- Rear cover of a drone's turning camera ball. It must also bring cooling air to the processor.
- Datum: ball centre; depth runs rearward.
- The front cover meets it at depth 0, 88 mm across with 1.8 mm walls, and has screw posts at 33 mm above and below centre.
- A metal plate lies between them. Its rear face is at depth 5.5, with 2.4 mm holes at the same two places.
- Fan: 25 x 25 mm, centred, from depth 23.5 to 33.5. It blows forward, 4 m³/h unobstructed. Heat in the ball: 11 W.
- A motor joint and an idler hub, each 36 mm round, enter the two sides on the pitch axis.
- Room: side arms 69 mm apart; a bridge 45.5 mm behind centre, 26 mm high and 36 mm round at its middle, with a shield 42 mm wide and 54 mm high at 49.5 mm behind centre; an upper arm 45.5 mm above centre.
- Dew, drizzle, up to 40 °C. 400 a year.

This is half a ball of 44 mm radius with flat sides 68 mm apart, which leaves 0.5 mm to each side arm and 1.5 mm to the bridge and the upper arm. It is moulded in PC-ABS with a 1.8 mm wall. The mould parts at the rim, and the 37 mm side openings are half-round there, so no slides are needed.

Seven slots at the crown let air in, and ten low ones let it out. Without a guide the fan would draw its own warm air again. A square duct, 1.2 mm thick, therefore runs from the inlets and overlaps the fan's frame by 2 mm, with 0.6 mm of play a side. The outlets lie outside it. At half the free flow, 11 W warms the air by 11 / (1.2 x 1005 x 0.00056) = 16 K. But the play round the fan is about 60 mm² against 240 mm² of inlets, so a fifth or more of the fan's air is still warm air from inside, and the rise is at least 16 / 0.8 = 20 K. A 1 mm foam strip round the fan's frame would close this gap. With the camera level, the bridge stands right behind the inlets, and its shield behind most of the outlets, where it can turn warm air back to the inlets. So the flow and the temperature of the air drawn in are to be measured there.

Two hollow posts stand on the metal plate at depth 5.5, and their screws reach through it into the front cover. Both covers are thus clamped to metal. Drizzle can enter the slots, which is to be tested. The outlets end 29 mm below centre and the ball's floor lies at 42 mm, so without a drain water could stand 13 mm deep. The rim therefore has a half-round notch of 4 mm radius at its lowest point, which needs no slide either. Surface tension can hold up to 0.072 x 0.0206 / (9810 x 0.0000251) = 0.006 m of water over it. The wall takes 1.8 mm of this, so at most some 4 mm stays on the floor; with a radius of 2 mm it could be 10 mm. The notch drains the ball while the camera is level. While the camera looks down, water gathers in the front cover instead, so the drizzle test is to cover both positions.

CAD program (CadQuery, mm):

```python
"""Ball back."""

import math
import cadquery as cq

SIDES = (1, -1)
BALL_R, BALL_FLAT, BALL_WALL, BALL_HOLE = 44, 34, 1.8, 37
BALL_SCREWS, SEAM_END = [(0, 33), (0, -33)], 34
FAN_W = 25
FAN_T = 10
FAN_Z = 18
BALL_INLETS, BALL_OUTLETS = [(3.2 * k, 0) for k in range(-3, 4)], [(s * (7 + 3.5 * k), -23) for s in SIDES for k in range(5)]
WEB_TO = 5.5
DRAIN_D = 8  # wide enough that surface tension holds little water back


def at(z):
    return cq.Workplane("XY", origin=(0, 0, z))


def ball_hull(inset):
    """Half a ball toward +z, with flat sides."""
    draft = math.radians(1)
    top = BALL_R + 1
    low = BALL_FLAT - inset / math.cos(draft)
    high = low - top * math.tan(draft)
    sides = (
        cq.Workplane("XZ")
        .polyline([(-low, 0), (low, 0), (high, top), (-high, top)])
        .close()
        .extrude(top, both=True)
    )
    return cq.Workplane("XY").sphere(BALL_R - inset).intersect(sides)


def ball_seams():
    """Shallow lines over the ball's top."""
    lines = cq.Workplane("XY")
    for x in (-18, -1.5, 1.5, 18):
        r = math.sqrt(BALL_R ** 2 - x ** 2)
        groove = (
            cq.Workplane("XY")
            .polyline([(x - 0.3, r - 0.45), (x + 0.3, r - 0.45), (x + 0.8, r + 1), (x - 0.8, r + 1)])
            .close()
            .revolve(50, (0, 0, 0), (1, 0, 0))
            .rotate((0, 0, 0), (1, 0, 0), -1)
        )
        lines = lines.add(groove)
    keep = (
        cq.Workplane("YZ", origin=(-30, 0, 0))
        .polyline([(SEAM_END - 0.05 * 2, -2), (60, -2), (60, 50), (SEAM_END + 0.05 * 50, 50)])
        .close()
        .extrude(60)
    )
    return lines.combine().intersect(keep)


def ball_back_skin():
    return (
        ball_hull(0)
        .cut(ball_seams())
        .cut(at(WEB_TO + 2).pushPoints(BALL_SCREWS).circle(4.8 / 2).extrude(BALL_R - WEB_TO - 2, taper=-0.6))
        .cut(at(WEB_TO).pushPoints(BALL_SCREWS).circle(2.4 / 2).extrude(BALL_R - WEB_TO))
        .cut(at(BALL_R - 7).pushPoints(BALL_INLETS).slot2D(22, 1.6, 90).extrude(7, taper=-1))
        .cut(at(BALL_R - 24).pushPoints(BALL_OUTLETS).slot2D(12, 1.6, 90).extrude(24, taper=-0.6))
        # a half-round drain in the rim, at the ball's lowest point
        .cut(cq.Workplane("XZ").workplane(offset=BALL_R - 4).circle(DRAIN_D / 2).extrude(5))
    )


def fan_duct():
    """From the inlet slots down round the fan's frame, so that it draws mostly outside air."""
    rim = WEB_TO + FAN_Z + FAN_T - 2
    outer = cq.Sketch().rect(FAN_W + 3.6, FAN_W + 3.6).vertices().fillet(3.5)
    inner = cq.Sketch().rect(FAN_W + 1.2, FAN_W + 1.2).vertices().fillet(2.3)
    return (
        at(rim).placeSketch(outer).extrude(BALL_R - rim, taper=-1)
        .cut(at(rim).placeSketch(inner).extrude(BALL_R - rim, taper=1))
    )


def ball_back_room():
    return (
        ball_hull(BALL_WALL)
        .cut(at(WEB_TO).pushPoints(BALL_SCREWS).circle(7.4 / 2).extrude(BALL_R - WEB_TO, taper=-0.6))
        .cut(fan_duct())
        .union(cq.Workplane("YZ", origin=(-BALL_R, 0, 0)).circle(BALL_HOLE / 2).extrude(2 * BALL_R))
    )


result = ball_back_skin().cut(ball_back_room())
```
